Small robot cars for schools drive on smooth floors, carpet and short grass, and steer by skidding their wheels sideways. They need a tyre that works without air. Datum: the wheel's mid-plane and axis.

- Rim: two bead seats of 53 mm diameter, 10 to 12 mm from the mid-plane on each side; flanges of 60 mm diameter outside them, to 14.5 mm. Beads are glued.
- A foam ring inside, 56 to 76 mm in diameter and 20 mm wide, supports the tread.
- The axle must stand 43 mm above a hard floor.
- The car's deck ends 22.5 mm inboard of the mid-plane; the next wheel's axle is 96 mm away.
- Load up to 14.3 N, side force 11.4 N, drive torque 0.29 N m rated and 0.93 N m at stall.
- 12,000 tyres a year.

Grip on carpet and grass calls for a tread that digs in, and the foam calls for a hollow, flexible carcass. Natural rubber suits both, and it stretches enough to come off a moulding core.

The wall is 2 mm thick under the tread; the sidewalls thicken from about 3.4 mm near the shoulder to 4.6 mm by the beads. The tread is crowned and 80 mm across at its middle. Eight rows of 22 conical spikes stand 3.2 mm above it and bring the diameter to 86 mm, for the 43 mm axle height. Neighbouring rows are offset by half a pitch, so spikes meet the ground more evenly. They taper from about 3 mm to 1.1 mm, which helps them leave the mould.

The beads are moulded at 52.2 mm for the 53 mm seats. To pass the 60 mm flange they stretch by 15%.

At 31 mm wide, the tyre stays 6.9 mm clear of the deck, and 10 mm remains to the next wheel. Two plates form the sidewalls and four segments the tread.

The model, in FreeCAD:

```python
"""Tyre. Hollow carcass with two beads, a seam round its middle, and eight staggered rows of spikes."""

import FreeCAD as App
import Part
from FreeCAD import Vector
from math import acos, asin, cos, degrees, sin

RIM_R = 30
RIM_HALF = 14.5
BARREL_R = 26.5
FLANGE_Z = 12
BEAD_W = 2
TREAD_R, CROWN_R, SHOULDER_Z, SHOULDER_R = 40, 30, 16, 2.5
TYRE_T, BEAD_STRETCH = 2, 0.4  # the beads are moulded so much under the radius of their seats
BEAD_R = BARREL_R - BEAD_STRETCH
SEAM_W, SEAM_H = 0.5, 0.2  # raised seam round the middle of the tread
SPIKE_H, SPIKE_ROOT_D, SPIKE_TIP_D, SPIKE_SUNK = 3.2, 3.4, 1.1, 0.5  # the root lies under the curved tread
SPIKES_A_ROW, SPIKE_ROWS = 22, (-12.3, -9.6, -6.4, -3.5, 3.5, 6.4, 9.6, 12.3)  # neighbouring rows are staggered
SPIKE_PITCH = 360 / SPIKES_A_ROW
Y_AXIS, Z_AXIS = Vector(0, 1, 0), Vector(0, 0, 1)


def on_crown(z, height=0):
    """The point that stands so high over the tread, on the normal through the tread at z."""
    lean = asin(z / CROWN_R)
    return TREAD_R - CROWN_R + (CROWN_R + height) * cos(lean), (CROWN_R + height) * sin(lean)


def section_point(r, z):
    """Point of the section, in the XZ plane."""
    return Vector(r, 0, z)


def flipped(p):
    """The same point on the other side of the tyre's middle."""
    return Vector(p.x, p.y, -p.z)


def carcass(wall, shoulder_z, bead):
    """Section of the tyre, so far under its outside; bead runs from the sidewall to the inner edge."""
    crown = Part.BSplineCurve()
    crown.interpolate([section_point(*on_crown(z, -wall)) for z in (-shoulder_z, 0, shoulder_z)])
    edge = crown.toShape()
    first, last = edge.FirstParameter, edge.LastParameter
    radius = SHOULDER_R - wall / 2
    bead = [section_point(r, z) for r, z in bead]

    # the shoulder's centre lies one radius inside both the crown and the sidewall
    corner = edge.valueAt(last)
    side_normal = (bead[0] - corner).cross(Y_AXIS).normalize()
    low, high = (first + last) / 2, last
    for _ in range(60):
        u = (low + high) / 2
        crown_normal = edge.tangentAt(u).cross(Y_AXIS).normalize()
        centre = edge.valueAt(u) + crown_normal * radius
        if (centre - corner).dot(side_normal) > radius:
            low = u
        else:
            high = u

    start = edge.valueAt(u)
    middle = centre - (crown_normal + side_normal).normalize() * radius
    end = centre - side_normal * radius
    inside = [end] + bead
    inside += [flipped(p) for p in reversed(inside)]
    return Part.Face(Part.Wire(
        [crown.toShape(first + last - u, u), Part.Arc(start, middle, end).toShape()]
        + Part.makePolygon(inside).Edges
        + [Part.Arc(flipped(end), flipped(middle), flipped(start)).toShape()]))


def tyre_room():
    """The tyre's hollow, from the axis out."""
    bead_z = FLANGE_Z - BEAD_W
    section = carcass(TYRE_T, SHOULDER_Z - TYRE_T, [(RIM_R + 1, bead_z), (0, bead_z)])
    return section.revolve(Vector(0, 0, 0), Z_AXIS, 360)


def tyre_skin():
    """The tyre without its hollow."""
    section = carcass(0, SHOULDER_Z, [(RIM_R, RIM_HALF), (RIM_R, FLANGE_Z), (BEAD_R, FLANGE_Z)])
    # the hollow takes away the inner part of the seam's disc
    seam = Part.makeCylinder(TREAD_R + SEAM_H, SEAM_W, Vector(0, 0, -SEAM_W / 2))
    return section.revolve(Vector(0, 0, 0), Z_AXIS, 360).fuse(seam)


def spikes():
    """All spikes, each square to the tread."""
    spike = Part.makeCone(SPIKE_ROOT_D / 2, SPIKE_TIP_D / 2, SPIKE_H + SPIKE_SUNK, Vector(0, 0, -SPIKE_SUNK))
    studs = []
    for row, z in enumerate(SPIKE_ROWS):
        seat = App.Placement(Vector(on_crown(z)[0], 0, z), App.Rotation(Y_AXIS, degrees(acos(z / CROWN_R))))
        for k in range(SPIKES_A_ROW):
            turn = App.Placement(Vector(0, 0, 0), App.Rotation(Z_AXIS, (k + (-1) ** row / 4) * SPIKE_PITCH))
            studs.append(spike.transformed((turn * seat).toMatrix()))
    return studs


studs = spikes()
tyre = tyre_skin().cut(tyre_room()).fuse(studs)

result = tyre
Part.show(result)
```
